- Drum of a drone's parcel winch: winds 21 m of 0.8 mm braided line, laid at 0.86 mm a turn, under 46 N.
- Datum: the middle of the wound width; z along the axis, motor at the negative end.
- Motor: 8 mm shaft with a flat, reaching to z = -10; 0.9 N m rated. Its screw heads stand out to z = -19.4.
- Bearings: 12 mm bore from z = -26 to -21, 8 mm bore from 19 to 24.
- Pinion: 9 mm bore, 5 mm wide, starting at z = 13.5, pressed on.
- Lock: a 4 mm pin at z = -15.5 drops from a radius of 22 mm to 17 mm, and must catch a running drum.
- Encoder magnet: 4 x 2 mm, in the end at z = 24.
- Line guide: sweeps 22 mm.
- A snagged line must be able to pull off completely.
- Largest radius: 21.5 mm. Outdoors; 2,000 a year.

Bearings, line and pinion all need to run true to the motor, so I turn the drum from one aluminium bar.

The core is 16 mm across and 23 mm wide. With 21 m on it the line builds up to about 33.4 mm, where the parcel asks 46 N x 16.7 mm = 0.77 N m of the motor's 0.9. The 42 mm flanges stand 4.3 mm above the full winding.

The motor's end is a hollow journal. Its 8.03 mm bore takes the shaft directly, and an M4 set screw presses on the flat, so there is no separate coupling. The flange beside it is 7 mm thick and has six ratchet gaps milled 5.5 mm into it. Each has a long ramp down to a square face, which gives the pin time to drop. The pin then holds about 40 N.

The line is tucked through a 2 mm hole in the core and held by its last turns. There is no knot or clamp to stop a snag from drawing it off.

The model, in build123d:

```python
"""Winch drum."""

from math import cos, radians, sin
from build123d import *

CLEAR4 = 4.5
SHAFT_D = 8
BEARING_W = 5
END_JOURNAL = SHAFT_D - 0.02  # slides into the end plate's bearing, with retaining compound against creep
DRUM_CORE = 16
DRUM_FLANGE = 42
DRUM_HALF = 11.5
ANCHOR_HOLE = 2
ANCHOR_Z = 9
MOTOR_IN = -21
WINCH_IN = 19
GEAR_X = 13.5
PINION_BORE = 9
RATCHET_TEETH, RATCHET_ROOT, RATCHET_END, LOCK_PIN, SET_SCREW_X = 6, 15.4, -13, 4, -15
CUT = Mode.SUBTRACT


def polar(r, angle):
    return r * cos(radians(angle)), r * sin(radians(angle))


def outline(points, radius=0):
    area = sum(a[0] * b[1] - a[1] * b[0] for a, b in zip(points, [*points[1:], points[0]]))
    with BuildSketch() as sketch:
        Polygon(*(points if area > 0 else points[::-1]), align=None)
        if radius:
            fillet(sketch.vertices(), radius)
    return sketch.sketch


def oblong(x0, x1, y0, y1, radius=0):
    return outline([(x0, y0), (x1, y0), (x1, y1), (x0, y1)], radius)


def discs(d, points=((0, 0),)):
    with BuildSketch() as sketch:
        with Locations(*points):
            Circle(d / 2)
    return sketch.sketch


def pad(sketch, start, end, plane=Plane.XY, draft=0, mode=Mode.ADD):
    """Extrudes a sketch between two levels over a plane; with draft it narrows toward the end."""
    pull = (0, 0, 1 if end > start else -1)
    with BuildPart() as feature:
        extrude(sketch, abs(end - start), dir=pull)
    solids = feature.solids()
    if draft:
        solids = [s.draft([f for f in s.faces() if abs(f.normal_at().Z) < 0.5], Plane((0, 0, 0), z_dir=pull), draft) for s in solids]
    add([plane.offset(start) * s for s in solids], mode=mode)


def holes(d, points, start, end, plane=Plane.XY):
    pad(discs(d, points), start, end, plane, mode=CUT)


def turned(profile, plane=Plane.XY, mode=Mode.ADD):
    """Revolves (diameter, height) points about the plane's normal."""
    revolve(plane * (Plane.XZ * outline([(d / 2, z) for d, z in profile])), Axis(plane.origin, plane.z_dir), mode=mode)


DRUM_START, DRUM_END = MOTOR_IN - BEARING_W, WINCH_IN + BEARING_W
DRUM_OUTSIDE = [(11.2, DRUM_START), (12, DRUM_START + 0.4), (12, MOTOR_IN), (14.5, MOTOR_IN), (14.5, 0.5 - WINCH_IN), (DRUM_FLANGE, 0.5 - WINCH_IN), (DRUM_FLANGE, GEAR_X),
                (PINION_BORE + 0.04, GEAR_X), (PINION_BORE + 0.04, WINCH_IN - 0.1), (END_JOURNAL, WINCH_IN - 0.1), (END_JOURNAL, DRUM_END - 0.4), (SHAFT_D - 0.8, DRUM_END)]
DRUM_SCREW_ANGLE, COUPLING_DEEP = 180, 18


def radial(angle):
    return Plane((0, 0, SET_SCREW_X), z_dir=(*polar(1, angle), 0))


def ratchet_gaps():
    """Each runs down a long ramp to a square face, so that the pin catches a running drum."""
    gap = oblong(-LOCK_PIN / 2 - 0.05, DRUM_FLANGE / 2 - 4, RATCHET_ROOT, DRUM_FLANGE / 2 + 1.6, 1.6)
    return [Rot(0, 0, 360 * k / RATCHET_TEETH) * gap for k in range(RATCHET_TEETH)]


with BuildPart() as drum:
    turned([(0, DRUM_START), *DRUM_OUTSIDE, (0, DRUM_END)])
    turned([(DRUM_CORE, -DRUM_HALF), (DRUM_FLANGE, -DRUM_HALF), (DRUM_FLANGE, DRUM_HALF), (DRUM_CORE, DRUM_HALF)], mode=CUT)
    holes(SHAFT_D + 0.03, [(0, 0)], DRUM_START, DRUM_START + COUPLING_DEEP)  # the hollow journal is the motor's coupling
    holes(4.1, [(0, 0)], DRUM_END - 2, DRUM_END)
    for gap in ratchet_gaps():
        pad(gap, MOTOR_IN, RATCHET_END, mode=CUT)
    holes(ANCHOR_HOLE, [(0, ANCHOR_Z)], -DRUM_CORE, DRUM_CORE, Plane.YZ)
    holes(4, [(0, 0)], 0, 13, radial(DRUM_SCREW_ANGLE))
    holes(CLEAR4, [(0, 0)], 13, DRUM_FLANGE / 2, radial(DRUM_SCREW_ANGLE))

result = drum.part
```
